For a powered knee that bends from 0 to 110°. This part holds the output bearing in its housing, carries the shaft seal, and ends the motion 2° past each limit.
- Datum: the joint's axis; heights from its inner face, angles from straight up the leg, seen from outside.
- Bearing, 90 outside: its face lies at 40. The housing's face, 106 in diameter, is 0.1 higher.
- Housing threads: eight M3 on radius 49, at 20, 90, 130, 168, 192, 230, 270 and 340° clockwise.
- Lip seal: 70 × 78 × 5.
- The other link's tongue: 44 wide with parallel sides, its top at 28. It stands at 0° with the leg straight and turns counterclockwise as the knee bends.
- That link's rim: 100.6 in diameter, top at 19.5.
- Room for stops: between a hub of 90 and a cover of 101. The cover's top is at 28.
- Stop load: 126 N m. 100 a year.

Clamp, seal seat and stops all sit on one circle, so a single turned ring takes the three jobs. It is 7 mm thick and 106 across. Its flat face presses on the bearing before it reaches the housing. The seal sits in a 78 mm bore against a 2 mm lip.

The stops are two lugs that reach down to height 20, 0.5 mm above the other link's rim. Inside the cover they are 4.5 mm thick. From height 28.5 up, 0.5 mm above the cover's top, they are 6.8 mm thick, from 91.4 out to 105 in diameter. The ring is turned with a whole collar of this stepped section, and all but the lugs is milled away. Their faces are parallel to the tongue's sides at contact, so they meet flat.

The contact lies about 42.6 mm from the axis: 126 / 0.0426 = 3.0 kN. It acts 9 mm below the lug's root, and 39° off the lug's length, so it bends the lug outward too. On the contact face, 5 × 8 mm, it is 74 MPa. 7075-T6 yields at about 500 MPa, so the contact face is safe.

The root sets the lug's thickness. If the lug were 4.5 mm thick all the way up, its root would be 4.5 × 19 mm. Along the lug that would give 2,330 × 9 / 271 = 77 MPa, and across it 1,890 × 9 / 64 = 266 MPa: together about 340 MPa, and about 400 at the inner corner, since the lug is curved. A sharp root would then have only a quarter in hand, too little for a stop that guards a knee. The thicker root, 6.8 × 20 mm, has 2,330 × 9 / 453 = 46 MPa and 1,890 × 9 / 154 = 110 MPa: together about 160 MPa. Just below the step the lug is still 4.5 mm thick, but there the load's arm is 4.5 mm instead of 9, so the bending is half that of the plain lug: about 170 MPa, and about 200 at the inner corner. That is the highest bending stress in the lug. The yield is 2.5 times as high, which leaves room for the twist that the load also puts on the lug. The screw heads are sunk, and lie clear of the lugs.

CAD program (CadQuery, mm):

```python
"""Right knee seal ring."""

import math
import cadquery as cq

KNEE_RANGE = (0, 110)
TONGUE_HALF = 22
SEAL_Z = 33
BEARING_Z = 40
LUG_D, LUG_Z, LUG_END, STOP_MARGIN = (91.4, 100.4), 20, 50, 2  # the tongue meets a lug 2 degrees past each end of the range
LUG_ROOT_D, LUG_ROOT_Z = 105, 28.5  # above the other link's cover the lugs are thicker, for strength at their roots


def polar(r, angle):
    return r * math.cos(math.radians(angle)), r * math.sin(math.radians(angle))


SEAL_SCREWS = [polar(49, angle) for angle in (0, 70, 110, 180, 220, 258, 282, 320)]  # angles counterclockwise from X, with Y up the leg; clear of the lugs
SCREW_CLEARANCE_D, SCREW_HEAD_D = 3.4, 6.2


def turned(profile):
    """A body of revolution from corners (diameter, place along the axis)."""
    points = [(d / 2, z) for d, z in profile]
    return cq.Workplane("XZ").polyline(points).close().revolve(360, (0, 0, 0), (0, 1, 0))


root = TONGUE_HALF / math.tan(math.radians(LUG_END))
sectors = cq.Workplane("XY")
for way, end in zip((-1, 1), KNEE_RANGE):
    points = [(-way * x, y) for x, y in ((TONGUE_HALF, root), (TONGUE_HALF, 70), polar(80, 90 - LUG_END))]
    sector = (
        cq.Workplane("XY", origin=(0, 0, LUG_Z))
        .polyline(points)
        .close()
        .extrude(SEAL_Z - LUG_Z)
        .rotate((0, 0, 0), (0, 0, 1), end + way * STOP_MARGIN)
    )
    sectors = sectors.union(sector)

lugs = turned([
    (LUG_D[0], LUG_Z),
    (LUG_D[1], LUG_Z),
    (LUG_D[1], LUG_ROOT_Z),  # room for the cover
    (LUG_ROOT_D, LUG_ROOT_Z),
    (LUG_ROOT_D, SEAL_Z),
    (LUG_D[0], SEAL_Z),
]).intersect(sectors)

ring = turned([(79, SEAL_Z), (105, SEAL_Z), (106, SEAL_Z + 0.5), (106, BEARING_Z), (76, BEARING_Z), (76, SEAL_Z + 5), (78, SEAL_Z + 5), (78, SEAL_Z + 0.5)])

# Clearance holes for the screws, counterbored from below
seal_face = cq.Workplane("XY", origin=(0, 0, SEAL_Z)).pushPoints(SEAL_SCREWS)
screw_holes = seal_face.circle(SCREW_CLEARANCE_D / 2).extrude(BEARING_Z - SEAL_Z)
screw_heads = seal_face.circle(SCREW_HEAD_D / 2).extrude(3.2)

result = ring.union(lugs).cut(screw_holes).cut(screw_heads)
```
